The rod joins a piston to the head of a conveyor stopper and houses its shock absorber. Datum: the head's underside, z up.

The head is a 10 mm plate tapped M28 x 1, tightened to 160 N m against the rod's shoulder at z = 0. At the foot, a washer rests under a second shoulder at z = -72. Below it are a 22 mm pilot 8.5 mm long, sealed by an O-ring in the piston, and the piston's M20 x 1.5 thread, down to z = -94.5. That tightening torque must not pass through the piston; its underside can be reached from below during assembly.

The absorber is 18 mm across and 66 mm long, its top level with the plate's. A hexagon foot, 8 across and 5 long, must be kept from turning. No air from the piston's side may reach it.

The rod slides 30 mm in a 32 H7 bush with a rubber seal, in oil and chips. A blow of 3,000 N acts at z = 66, while the bush's upper end is at z = -44. We make 3,000 a year.

The blow bends the rod with 3,000 × 110 = 330 N m at the bush. A 32 mm rod with an 18.1 mm bore has a section modulus of 2,860 mm³, so it sees 115 MPa. C45 tempered to 30 HRC carries that, and hard chrome on the ground shank suits the seal and the chips.

The weaker place is the 26.4 mm neck under the top thread: 198 N m gives 141 MPa. The neck's corners are rounded to 0.75 mm.

The absorber's bore ends in a broached hexagon of 8.1 mm that keys its foot. Another hexagon, 12.1 mm across and 12 mm deep, is broached in the rod's lower end. A key there holds the rod while the head is tightened. About 13 mm of solid steel remains between the two sockets, so air cannot pass.

The shank tapers at 20° toward the top shoulder, and the pilot likewise at its lower end, so that seals slide on uncut.

The model, in OpenSCAD:

```openscad
// Piston rod. Here z = 0 is the lower shoulder, 72 mm below the head's underside; the head is called the holder.

$fn = 96;

ROD_D = 32;
RUN_FIT = 0.04;  // off a shaft that turns or slides in a reamed hole
CHROME = 0.02;  // on the rod, which is ground smaller by it
POINT = 140;  // angle of a drill's point
LEAD_IN = 20;  // angle of the cones that a seal passes
BARREL_L = 85;
COVER_Z = 6;
COVER_T = 7;
FLANGE_T = 20;
BUMPER_T = 3;
BUMPER_SEAT = 1.5;
PISTON_T = 19;
WASHER_T = 5;
PILOT_D = 22;
PILOT_L = 8.5;
ROD_FOOT_D = 20;
ROD_FOOT_L = 22.5;
ROD_FOOT_NECK_D = 17.8;
ROD_FOOT_NECK_L = 2.5;
// in the rod's foot: an ISO 2936 key of 12 holds the rod while piston and holder are tightened
KEY_HEX = 12.1;
KEY_DEPTH = 12;
KEY_PILOT = 12.2;
KEY_PILOT_DEPTH = 14;
ROD_TOP_D = 28;
ROD_TOP_L = 9.8;
ROD_TOP_NECK_D = 26.4;
ROD_TOP_NECK_L = 1.6;
ROD_TOP_NECK_R = 0.75;
ABSORBER_D = 18;
ABSORBER_L = 66;
ABSORBER_PLAY = 0.1;
FOOT_SOCKET = 8.1;
FOOT_SOCKET_DEPTH = 5.5;
FOOT_PILOT = 8.2;
FOOT_PILOT_DEPTH = 7.5;
HEAD_GAP = 4;  // over the flange, lowered
BASE_T = 10;

FLANGE_TOP = BARREL_L + FLANGE_T;
HOLDER_Z = FLANGE_TOP + HEAD_GAP;
PISTON_Z = COVER_Z + COVER_T - BUMPER_SEAT + BUMPER_T;
ROD_Z = PISTON_Z + PISTON_T + WASHER_T - BUMPER_SEAT;
ROD_L = HOLDER_Z - ROD_Z;
ROD_GROUND = ROD_D - RUN_FIT - 2 * CHROME;

floor_z = ROD_L + BASE_T - ABSORBER_L;
eps = 0.01;

// A blind hole down from the origin, with the drill's point.
module drilled(d, depth) {
    rotate_extrude()
        polygon([[0, -depth - d / 2 / tan(POINT / 2)], [d / 2, -depth], [d / 2, eps], [0, eps]]);
}

// A flat-bottomed hole down from the origin.
module sunk(d, depth) {
    translate([0, 0, -depth])
        cylinder(d = d, h = depth + eps);
}

// A hexagonal hole down from the origin, measured across its flats.
module hex_socket(across, depth) {
    translate([0, 0, -depth])
        cylinder(r = across / 2 / cos(30), h = depth + eps, $fn = 6);
}

// A round piece from its outline as [diameter, z].
module turned(points) {
    rotate_extrude()
        polygon([for (p = points) [p[0] / 2, p[1]]]);
}

// A quarter of the neck's fillets, as [diameter, z], around a centre at height z.
function neck_arc(z, from) = [
    for (i = [0:12])
        let (a = from - i * 7.5)
        [ROD_TOP_NECK_D + 2 * ROD_TOP_NECK_R * (1 + cos(a)), z + ROD_TOP_NECK_R * sin(a)]
];

// From the piston's thread up to the holder's.
function rod_outline() =
    let (
        d = ROD_GROUND,
        pilot = PILOT_D - RUN_FIT,
        top = ROD_L + ROD_TOP_L,
        foot_neck = -PILOT_L - ROD_FOOT_NECK_L,
        top_neck = ROD_L + ROD_TOP_NECK_L
    )
    [
        [ROD_FOOT_D - 2, -ROD_FOOT_L],
        [ROD_FOOT_D, 1 - ROD_FOOT_L],
        [ROD_FOOT_D, foot_neck],
        [ROD_FOOT_NECK_D, foot_neck],
        [ROD_FOOT_NECK_D, -PILOT_L],
        [pilot - 2 * tan(LEAD_IN), -PILOT_L],
        [pilot, 1 - PILOT_L],
        [pilot, 0],
        [d - 0.6, 0],
        [d, 0.3],
        [d, ROD_L - 1.2],
        [d - 2.4 * tan(LEAD_IN), ROD_L],
        each neck_arc(ROD_L + ROD_TOP_NECK_R, 270),
        each neck_arc(top_neck - ROD_TOP_NECK_R, 180),
        [ROD_TOP_D, top_neck],
        [ROD_TOP_D, top - 0.6],
        [ROD_TOP_D - 1.2, top]
    ];

module rod() {
    difference() {
        turned([[0, -ROD_FOOT_L], each rod_outline(), [0, ROD_L + ROD_TOP_L]]);

        translate([0, 0, floor_z + ABSORBER_L])
            sunk(ABSORBER_D + ABSORBER_PLAY, ABSORBER_L);
        translate([0, 0, floor_z]) {
            drilled(FOOT_PILOT, FOOT_PILOT_DEPTH);
            hex_socket(FOOT_SOCKET, FOOT_SOCKET_DEPTH);
        }
        translate([0, 0, -ROD_FOOT_L])
            rotate([180, 0, 0]) {
                drilled(KEY_PILOT, KEY_PILOT_DEPTH);
                hex_socket(KEY_HEX, KEY_DEPTH);
            }
    }
}

rod();
```
